A helicopter's tail boom, an aluminium tube of 25 mm with a wall of only 0.8 mm, lies in two half-round seats 30 mm apart, and each needs an upper half that clamps it without denting it. The seats are 10 mm long along the boom, end 0.5 mm below its axis, and have M3 threads 8 mm deep, 17 mm to each side of that axis. Sideways thrust at the tail, 936 mm behind the rear seat, loads either clamp with up to 470 N; at two per machine, that makes 120 caps a year.

A thin tube dents under a narrow or uneven grip, so the cap bears on it along the full 10 mm of the seat, with a bore of the boom's own 25 mm. Its lower faces stop 0.5 mm above the axis. Together with the seat's own 0.5 mm, this leaves a 1 mm gap, and the screws close on the tube instead of on metal faces.

The cap is 44 mm wide. Its ears are 8.5 mm thick where the screws pass, and a hump in the middle leaves 3.5 mm over the tube. The hump's sides slope and end short of the screw heads. M3 × 16 screws reach about 6.5 mm into the threads below.

I mill it from 6061 in two set-ups; the profile is constant along the boom, and only the ear holes need a jig.

CAD program (build123d, mm):

```python
"""Boom cap."""

import math
from build123d import *

Y = Vector(0, 1, 0)
Z = Vector(0, 0, 1)
SIDES = (-1, 1)  # left, right
CLEAR = {3: 3.4, 4: 4.5, 5: 5.5, 6: 6.6}
CLAMP_GAP = 0.5
BOOM_D = 25
SADDLE_T = 10
CAP_SCREW = 17


def sin(degrees):
    return math.sin(math.radians(degrees))


def tan(degrees):
    return math.tan(math.radians(degrees))


def outline(points):
    """A face through corners (x, y) or (x, y, radius)."""
    corners = []
    for k, point in enumerate(points):
        here, before, after = (Vector(*p[:2]) for p in (point, points[k - 1], points[(k + 1) % len(points)]))
        if len(point) == 2:
            corners.append([here])
            continue
        u, v = (before - here).normalized(), (after - here).normalized()
        half = u.get_angle(v) / 2
        reach = point[2] / tan(half)
        corners.append([here + u * reach, here + (u + v).normalized() * (point[2] / sin(half) - point[2]), here + v * reach])
    edges = [Edge.make_three_point_arc(*c) for c in corners if len(c) == 3]
    edges += [Edge.make_line(a[-1], b[0]) for a, b in zip(corners, corners[1:] + corners[:1]) if (a[-1] - b[0]).length > 1e-6]
    face = Face(Wire(edges))
    return face if face.normal_at().Z > 0 else -face


def pad(face, z0, z1, mode=Mode.ADD):
    extrude(Pos(0, 0, z0) * face, z1 - z0, dir=Z, mode=mode)


def boss(d, at, way, length, mode=Mode.ADD):
    add(Solid.make_cylinder(d / 2, length, Plane(Vector(at), z_dir=way)), mode=mode)


def hole(d, at, way, depth):
    boss(d, at, way, depth, Mode.SUBTRACT)


with BuildPart() as cap:
    half = [(22, CLAMP_GAP), (22, 9, 1), (12.3, 9, 2.1), (9.5, 16, 5)]
    pad(outline(half + [(-p[0], *p[1:]) for p in half[::-1]]), -SADDLE_T / 2, SADDLE_T / 2)
    hole(BOOM_D, (0, 0, -SADDLE_T / 2), Z, SADDLE_T)
    for side in SIDES:
        hole(CLEAR[3], (side * CAP_SCREW, 9, 0), -Y, 9)

result = cap.part
```
